A carrying strap hooks onto this piece at the side of a portable machine. The strap's keyhole end fits a 6 mm neck and a 9 mm head. The piece is held in a 13.2 mm hole on the joint between two plastic shells, so it can be laid in before they close; the wall there is 3.8 mm thick and leans about 3 degrees to the hole's axis, and behind it a moving lever comes within 6.3 mm of the wall's outer face. The whole machine may hang from one strap end: 70 N, or about 210 N with a jerk. It is used outdoors, and 3,000 are needed a year.

Since the shells close round it, the stud needs no thread or nut: a flange on each side of the wall holds it. Stainless 303 from bar stands the weather, and the whole profile is turned and parted off in one chucking.

The flanges are 17 mm inside and 18 mm outside, on a 13 mm neck. Over that width the leaning wall takes up 3.8 + 17.5 x tan 3° = 4.7 mm, so they stand 5.1 mm apart. The inner flange is only 0.9 mm thick, because the hole's 0.2 mm of play lets the stud tip by about those 3 degrees and lie flat on the wall. Pushed in, it then reaches 5.1 + 0.9 = 6.0 mm behind the outer face, which leaves 0.3 mm to the lever; a flange of 1.2 mm would clear the lever while the stud stands square, but touch it here, at 6.3 mm. A straight pull of 210 N shears the thin flange with only 210 / (π x 13 x 0.9) = 6 MPa.

The strap's neck is 6 mm in diameter and 2.5 mm long, under a 9 mm head with a tapered edge that leads the keyhole on. A jerk of 210 N at mid-neck, 1.25 mm from the flange, bends it with 263 N·mm, or 12 MPa.

CAD program (CadQuery, mm):

```python
"""Strap stud."""

import cadquery as cq

STUD_WALL = 5.1
STUD_NECK = 13
STUD = [(17, -0.9), (17, 0), (STUD_NECK, 0), (STUD_NECK, STUD_WALL), (18, STUD_WALL), (18, STUD_WALL + 1), (6, STUD_WALL + 1), (6, STUD_WALL + 3.5), (9, STUD_WALL + 3.5),
        (9, STUD_WALL + 4.7), (7, STUD_WALL + 5.7)]
profile = [(0, STUD[0][1]), *STUD, (0, STUD[-1][1])]

result = (
    cq.Workplane("XZ")
    .polyline([(d / 2, z) for d, z in profile])
    .close()
    .revolve(360, (0, 0), (0, 1))
)
```
